- Guides a gearmotor that slides sideways in a ventilator, and carries a bearing bracket.
- Datum: motor axis; y across the machine.
- Behind it: a flat slider, 6 mm thick, then the gearhead with four M3 threads on a 28 mm circle at 45°. An 8 mm shaft passes through.
- Round it: a 4 mm acrylic plate with a window. Its main part is 36.4 mm high and ends round at y -38.5; an extension 28.8 mm high ends square at y +61.5. These ends must stop the slide after 11.5 mm each way.
- In front: a turning flange, 43 mm across and 13.5 mm off the axis, whose back is 5.4 mm from the slider's face. The flange and the bracket are both set from this part's front face, so its thickness must not vary as acrylic sheet does.
- The bracket needs two M4 threads at y 45.5, 7 mm above and below the axis; it bears 156 N sideways.
- A hundred a year.

The front face is the reference for two running parts, so I use steel sheet, whose thickness is far steadier than acrylic's. At 4 mm it leaves 1.4 mm behind the turning flange and gives the M4 threads a full 4 mm of steel.

The outline is laser-cut. The main part is 54 x 36 mm with round ends, which slides in the window with 0.4 mm of height play. A tail, 28 mm high, reaches y 50 and carries the bracket. The round end meets the window after 11.5 mm one way, and the tail's square end after 11.5 mm the other way, so the guide is also the stop.

The four motor screws are countersunk, as heads would foul the flange. They clamp shoe and slider together to the gearhead. A 14 mm hole clears the shaft.

The part is tumbled, so that its edges do not scrape the acrylic, and blackened against rust.

The part in build123d (millimetres):

```python
"""Guide shoe. It lies face up: its tail, which carries the outrigger, points to -x."""

from math import cos, radians, sin
from build123d import *

M3_CLEAR = 3.4
SHOE_L = 54
SHOE_H = 36
SHOE_T = 4
SHOE_BORE = 14
COUNTERSINK_D = 6.8
MOTOR_PCD = 28
OUTRIGGER_H = 28
OUTRIGGER_L = 50
OUTRIGGER_FOOT = 9
OUTRIGGER_SCREWS = [(OUTRIGGER_L - OUTRIGGER_FOOT / 2, z) for z in (-7, 7)]


def polar(r, angle):
    return r * cos(radians(angle)), r * sin(radians(angle))


def outline(*corners):
    """A polygon; a corner with a third number is rounded by that radius."""
    with BuildSketch() as sketch:
        with BuildLine():
            Polyline(*[c[:2] for c in corners], close=True)
        make_face()
        for x, y, r in (c for c in corners if len(c) == 3):
            fillet(sketch.vertices().sort_by_distance((x, y, 0))[0], r)
    return sketch.sketch


def outrigger_outline(longer=0, wider=0):
    """Round about the motor's axis, square at the far end; with `longer` at each end and `wider` on each side."""
    half, centre, end = OUTRIGGER_H / 2 + wider, wider - longer, OUTRIGGER_L + longer
    with BuildSketch() as sketch:
        add(outline((centre, -half), (end, -half, 2), (end, half, 2), (centre, half)))
        with Locations((centre, 0)):
            Circle(half)
    return sketch.sketch


MOTOR_SCREWS = [polar(MOTOR_PCD / 2, a) for a in (45, 135, 225, 315)]

tail = mirror(outrigger_outline(), Plane.YZ)
with BuildPart() as part:
    with BuildSketch():
        SlotOverall(SHOE_L, SHOE_H)
        add(tail)
        Circle(SHOE_BORE / 2, mode=Mode.SUBTRACT)
    extrude(amount=SHOE_T)
    with Locations(*[(x, y, SHOE_T) for x, y in MOTOR_SCREWS]):
        CounterSinkHole(M3_CLEAR / 2, COUNTERSINK_D / 2, counter_sink_angle=90)
    with Locations(*[(-x, y) for x, y in OUTRIGGER_SCREWS]):
        Hole(4 / 2)  # M4

result = part.part
```
